- Guides a 6.7 kg battery pack as it is lowered by hand onto its socket, and holds it against the mounting plate. Two rails serve each pack.
- Datum: the plate's rear face and the top of the shelf at its foot; z up.
- Plate: 2.5 mm thick, top edge at z = 258, with 5.5 mm holes at z = 24, 122, 209 and 235. The upper two bolts also pass a 1.8 mm beam wall. All are M5 and come from the front.
- Pack: a T-shaped groove. Its mouth is 9.6 mm wide; behind it, from 4.7 to 9.3 mm off the plate, it is 16.6 mm wide.
- The socket's body ends at z = 252. Its contact blades stand 16 mm higher and enter the pack's contacts in the last 16 mm of travel.
- Worst load: 237 N a pack, acting 69 mm behind the plate, so 16 N·m shared by two rails. The shelf carries the weight.
- Used with gloves, in dust and rain; 12,000 a year.

The groove calls for a T section along the whole length, which is what an extrusion gives. I use 6061-T6, anodised against wear and fertiliser. The stem is 9 mm wide and 5 mm deep and the head 16 × 4 mm, which leaves 0.3 mm of play on each face for dust.

The rail runs from 8 mm above the shelf to the plate's top edge, 250 mm in all. The pack is thus guided for more than 200 mm before the blades enter its contacts. A square end would catch the groove's edge, so the top 22 mm narrows from 16 to 4 mm, and a 55° mitre slopes the head back toward the plate.

Four M5 threads go through the full 9 mm of stem and head. The bolts come from the front, and nothing stands out into the groove. The tipping moment is small: spread over the rail's length, it is some tens of newtons a rail.

The part in FreeCAD (millimetres):

```python
"""Battery rail. x = 0 is the plate's rear face, with the pack toward -x; the top of the shelf is at z = 348."""

import math
import FreeCAD as App
import Part
from FreeCAD import Vector

ARM_Z = 570
BEAM_H = 72
DECK_Z = ARM_Z + BEAM_H / 2
RAIL_FROM = 356
RAIL_TO = DECK_Z
RAIL_STEM = (5, 9)
RAIL_HEAD = (4, 16)
RAIL_LEAD, RAIL_TIP, RAIL_MITRE = 22, 4, 55  # the pointed top that a pack finds
RAIL_BOLT_ZS, RAIL_SCREW_ZS = (ARM_Z - 13, ARM_Z + 13), (372, 470)


def drill(shape, zs, d, depth):
    """Cuts a row of holes from the front of the piece toward -x."""
    return shape.cut([Part.makeCylinder(d / 2, depth, Vector(0, 0, z), Vector(-1, 0, 0)) for z in zs])


def outline(points):
    """A polygon face."""
    return Part.Face(Part.makePolygon(points + points[:1]))


def mirrored(points):
    """A half outline with its mirror image across the second axis."""
    return points + [(-u, v) for u, v in points[::-1] if u]


def rail_section():
    neck, back = -RAIL_STEM[0], -RAIL_STEM[0] - RAIL_HEAD[0]
    half = [(RAIL_STEM[1] / 2, 0), (RAIL_STEM[1] / 2, neck), (RAIL_HEAD[1] / 2, neck), (RAIL_HEAD[1] / 2, back)]
    return outline([Vector(x, y, RAIL_FROM) for y, x in mirrored(half)])


rail = rail_section().extrude(Vector(0, 0, RAIL_TO - RAIL_FROM))
rail = rail.makeFillet(0.5, [e for e in rail.Edges if e.BoundBox.ZLength > 1])

flare = (RAIL_HEAD[1] - RAIL_TIP) / 2 / RAIL_LEAD
half = [(RAIL_TIP / 2 + flare * (RAIL_TO - RAIL_FROM), RAIL_FROM), (RAIL_TIP / 2, RAIL_TO)]
point = outline([Vector(-RAIL_HEAD[1], y, z) for y, z in mirrored(half)])
rail = rail.common(point.extrude(Vector(2 * RAIL_HEAD[1], 0, 0)))

# the mitre falls from the front edge of the top toward the pack
slope = math.tan(math.radians(RAIL_MITRE))
mitre = outline([
    Vector(RAIL_HEAD[1], -RAIL_HEAD[1], RAIL_TO + RAIL_HEAD[1] * slope),
    Vector(-RAIL_HEAD[1], -RAIL_HEAD[1], RAIL_TO + RAIL_HEAD[1] * slope),
    Vector(-RAIL_HEAD[1], -RAIL_HEAD[1], RAIL_TO - RAIL_HEAD[1] * slope),
])
rail = rail.cut(mitre.extrude(Vector(0, 2 * RAIL_HEAD[1], 0)))

rail = drill(rail, RAIL_BOLT_ZS + RAIL_SCREW_ZS, 5, RAIL_STEM[0] + RAIL_HEAD[0])

result = rail
Part.show(result)
```
